On each flank of a bent aluminium C-arm, steel rollers run in a recess as the arm slides round its centre. Design the outer running surface.

The recess is 25 mm wide, from its side wall to the arm's open edge. The aluminium seat has a radius of 1,007 mm and faces the centre; the arm spans 185 degrees. The rollers are 35 mm in diameter, 18 mm wide, and meet the surface over 16.2 mm. Their outermost points lie at a radius of 1,004 mm, less 0.05 mm of play; eccentric collars set them by up to 1 mm either way. Each presses outward with up to 5 kN, when the arm is turned flat.

The aluminium yields at about 215 MPa. The surface is exposed and gets wiped with disinfectant. There must be no joint that a roller can feel. 240 a year.

Could the rollers run on the aluminium? With 5 kN on 16.2 mm the contact pressure would be 0.418 × √(5,000 × 103,000 / (16.2 × 17.5)) = 560 MPa, 2.6 times its yield, and it would soon be dented. On steel the pressure rises to about 800 MPa, which hard-rolled 301 stainless bears; it also needs no coating against the disinfectant.

So the race is a strip, 25 x 3 mm. It fills the recess's width and the 3 mm between seat and rollers.

It runs through all 185 degrees in one length, about 3.25 m, so there is no joint. Curved on its flat, its surface is strained by only 1.5 / 1,005 = 0.15 percent, so hard strip takes the radius without cracking. It has no holes, which a roller would feel, and is bonded to its seat. About 0.1 mm of glue brings its surface inward by more than the rollers' play, so they are set on their collars after bonding.

CAD program (CadQuery, mm):

```python
"""Outer race, about the arm's centre; y = 0 is the middle of the strip's width."""

import math
import cadquery as cq


def sin(degrees):
    return math.sin(math.radians(degrees))


def cos(degrees):
    return math.cos(math.radians(degrees))


RACE_T = 3
C_IN, C_OUT, C_HALF = 900, 1020, 125
C_TOP_END, C_TUBE_END = 76, -109  # the arm's two ends, in degrees from -X toward +Z
C_LIP = 13
C_WEB_Y = 100
C_RACE_W = C_HALF - C_WEB_Y
C_RACES = (C_IN + C_LIP + RACE_T / 2, C_OUT - C_LIP - RACE_T / 2)


def on_arc(r, angle):
    """A point (x, z) at radius r from the arm's centre; the angle rises from -X toward +Z."""
    return (-r * cos(angle), r * sin(angle))


r = C_RACES[1]
r_in, r_out = r - RACE_T / 2, r + RACE_T / 2
middle = (C_TUBE_END + C_TOP_END) / 2

result = (
    cq.Workplane("XZ")
    .workplane(offset=-C_RACE_W / 2)
    .moveTo(*on_arc(r_out, C_TUBE_END))
    .threePointArc(on_arc(r_out, middle), on_arc(r_out, C_TOP_END))
    .lineTo(*on_arc(r_in, C_TOP_END))
    .threePointArc(on_arc(r_in, middle), on_arc(r_in, C_TUBE_END))
    .close()
    .extrude(C_RACE_W)
)
```
